- Guides the outer end of a sprung steel pin in a hollow steel screw, and keeps pin and spring inside.
- Seat: 5.5 JS6, 3 mm deep, open at the screw's end face. Nothing may stand out of that face.
- Pin: 2.9 mm across, sliding 2.5 mm each cycle. A 3.4 mm shoulder on it strikes the inner face if the pin overruns.
- Spring: 4.4 mm outside, 3.6 mm inside, pushing outward on the inner face with up to 2.6 N.
- Greased once for life, indoors.
- Once fitted, it never has to come out.
- Two in each module, so 2,000 a year.

The pin slides here for life on one greasing, so I pair its steel with phosphor bronze. The bush is turned from bar, parted off and ground outside.

It never has to come out, so a press fit holds it. The outside is ground to 5.52 mm, a nominal 0.02 mm press in the seat, against a spring push of only 2.6 N. A 0.3 mm chamfer at each end starts it straight, and it can go in either way round.

The 3.1 mm bore leaves the pin 0.2 mm of clearance, so it cannot bind if the seat is slightly off centre. The bore is still smaller than the pin's 3.4 mm shoulder, so the bush stops an overrun. It is 2.8 mm long, because a 3 mm length fills the seat flush only at nominal size. With the usual ±0.1 mm on both, a 3.1 mm bush in a 2.9 mm seat would stand out of the end face by 0.2 mm, where nothing may. At 2.8 mm the longest bush is 2.9 mm, and stays within the shallowest seat. A hollow punch, 5.3 mm outside and 3.2 mm inside, passes over the pin and presses the bush to the floor of the seat, so that its inner face stops the pin where it should.

CAD program (CadQuery, mm):

```python
"""Pin bush."""

import cadquery as cq

EDGE = 0.3
PIN_BORE = 3.1
BUSH_D, BUSH_L, BUSH_PRESS = 5.5, 2.8, 0.02  # the seat is 3 deep


def turned(points):
    """A round piece, from the (radius, z) corners of its half section."""
    return cq.Workplane("XZ").polyline(points).close().revolve(360, (0, 0, 0), (0, 1, 0))


bore, r = PIN_BORE / 2, (BUSH_D + BUSH_PRESS) / 2
result = turned([(bore, 0), (r - EDGE, 0), (r, EDGE), (r, BUSH_L - EDGE), (r - EDGE, BUSH_L), (bore, BUSH_L)])
```
